The pole hinge of a sanding head must turn when forced and otherwise stay put. Each of its two sleeves has one of these pieces in either end.

- Sleeve: aluminium, 20 mm outside, 13 mm reamed bore, 72 mm long. The piece must not turn in it.
- Pin: 10 mm steel stud, fixed to the head.
- Against each end of the sleeve assembly lies a fixed stainless washer, 20 mm across. Springs squeeze the stack with 7,500 N.
- Each end face must resist at least 9 N m, dry, before it slips. It must slip without seizing.
- The stack between washers may be up to 80 mm long.
- Slow, rare movement in dust, with no lubrication.

Four per head make 120 a year.

The end face is a brake and the bore a plain bearing. Phosphor bronze suits both: it slides dry on stainless steel without seizing. The bush is turned from bar.

Its flange is 20 mm across, as large as the sleeve and washer. With a 10.1 mm bore and 0.3 mm chamfers, friction acts at a mean radius of 7.7 mm. At an assumed 0.2, 7,500 × 0.2 × 7.7 mm gives 11.6 N m, above the 9 asked for. The pressure is 7,500 N over 206 mm², 36 MPa, which bronze bears at such rare movement.

Slip has to happen at that face and not in the sleeve. The body is 13.04 mm for a 13 mm bore, so it is pressed in, and the flange's back rubs on the sleeve at a larger radius than its front does on the washer.

The flange is 2 mm thick, which makes the stack 76 mm. The body reaches 13 mm into the sleeve. Pressing it in closes the 10.1 mm bore by about 0.02 mm, so it guides the pin with about 0.08 mm of play.

CAD program (build123d, mm):

```python
"""Hinge bush."""

from build123d import *

KNUCKLE_D = 20
KNUCKLE_BORE = 13
BUSH_FLANGE = 2
BUSH_L = 15
BUSH_TIGHT = 0.04
PIN_D = 10
EDGE = 0.5


def stepped(outside, inside=(), start=0, edge=EDGE):
    """The half section of a turned piece from (diameter, up to z) steps; corners that stand out are chamfered."""
    def side(steps):
        return [(d / 2, z) for (d, to), since in zip(steps, [start] + [to for _, to in steps]) for z in (since, to)]

    points = side(outside) + side(inside or [(0, outside[-1][1])])[::-1]
    outline = []
    for before, here, after in zip(points[-1:] + points, points, points[1:] + points[:1]):
        come, go = Vector(here) - Vector(before), Vector(after) - Vector(here)
        if edge and here[0] and come.cross(go).Z > 0 and min(come.length, go.length) >= 2 * edge + 0.2:
            outline += [Vector(here) - come.normalized() * edge, Vector(here) + go.normalized() * edge]
        else:
            outline.append(Vector(here))
    with BuildSketch(Plane.XZ) as section:
        Polygon(*[(p.X, p.Y) for p in outline], align=None)
    return section.sketch


with BuildPart() as bush:
    revolve(stepped([(KNUCKLE_D, BUSH_FLANGE), (KNUCKLE_BORE + BUSH_TIGHT, BUSH_L)], [(PIN_D + 0.1, BUSH_L)], edge=0.3), Axis.Z)

result = bush.part
```
